- Anchors the centre bolt that clamps a ring-shaped transformer coil flat against the steel back of a wall-mounted unit.
- Datum: the back's inner face and the coil's axis. It joins that face permanently.
- Bolt: M10 x 120, put in from behind through a 40 mm hole in the back. Its head is 6.4 high, its nut 16 across flats, and its tip should stand 140 from the back.
- A plastic tray bears on this part at 2 from the back, on a flat ring from 89 across outward.
- The coil's rear face lies 8 from the back. Its bore is 60, with the mouth rounded at 18.5.
- Cooling air must pass from the hole in the back into the bore. No opening may admit a 12 mm finger.
- Load: 1.3 kN bolt pull, which presses the coil on the tray; the coil weighs about 17 kg.
- 2,400 a year, indoors.

A bolt pulls forward in the middle while the coil presses back on a ring around it. One dished disc takes both, so the 1.3 kN closes within the part and its spot welds don't carry it.

It is spun from 2 mm DC01 over a mandrel, which suits 2,400 round parts a year without a press die, and the steel welds to the back. The flange is 136 across and lies on the back, so the tray rests at the 2 mm asked for.

The floor stands 20 off the back. That puts the tip of the 120 bolt at 140 and leaves 13.6 behind its head. The cone rises at about 44° and stays 5 clear of the coil's rounded mouth, so air gets past.

Ten holes of 11 in the cone let the air through, and are too small for a finger. The floor's bending under the bolt is to be tested.

The part in build123d (millimetres):

```python
"""Clamp seat. Spot-welded to the chassis; the centre bolt stands in it.

z = 0 is the floor's front face and z runs rearward: the back's inner face is at z = 22.
"""

import math
from build123d import *

DISC_D, DISC_T, DISH_D, DISH_FLOOR_D, DISH_DEEP = 136, 2, 80, 38, 20
DISH_VENT_COUNT, DISH_VENT_D = 10, 11  # too small for a finger
CLEARANCE = {3: 3.4, 4: 4.5, 5: 5.5, 6: 6.6, 10: 11}
DISH_SLOPE = math.degrees(math.atan2(2 * DISH_DEEP, DISH_D - DISH_FLOOR_D))
DISH_VENTS = [spot * Location((0, 0, DISH_DEEP / 2), (0, -DISH_SLOPE, 0)) for spot in PolarLocations((DISH_D + DISH_FLOOR_D) / 4, DISH_VENT_COUNT, 180 / DISH_VENT_COUNT)]


def bent_strip(points, t, radius=None):
    """Section of bent sheet. One face runs through the points and the metal lies to their left."""
    radius = radius or t
    near = [Vector(*p) for p in points]
    ways = [(b - a).normalized() for a, b in zip(near, near[1:])]
    lefts = [Vector(-way.Y, way.X) for way in ways]
    far = [p + (a + b) * (t / (1 + a.dot(b))) for p, a, b in zip(near, lefts[:1] + lefts, lefts + lefts[-1:])]
    with BuildSketch() as section:
        Polygon(*near, *far[::-1], align=None)
        for p, q, a, b in zip(near[1:], far[1:], ways, ways[1:]):
            outer, inner = (p, q) if a.cross(b).Z > 0 else (q, p)
            fillet(section.vertices().sort_by_distance(inner)[0], radius)
            fillet(section.vertices().sort_by_distance(outer)[0], radius + t)
    return section.sketch


def dish_section():
    return bent_strip([(0, 0), (DISH_FLOOR_D / 2, 0), (DISH_D / 2, DISH_DEEP), (DISC_D / 2, DISH_DEEP)], DISC_T, 4 * DISC_T)


hole = CLEARANCE[10]

with BuildPart() as dish:
    with BuildSketch(Plane.XZ):
        add(dish_section())
    revolve(axis=Axis.Z)
    Hole(hole / 2)
    with Locations(*DISH_VENTS):
        Hole(DISH_VENT_D / 2, 2 * DISC_T)

result = dish.part
```
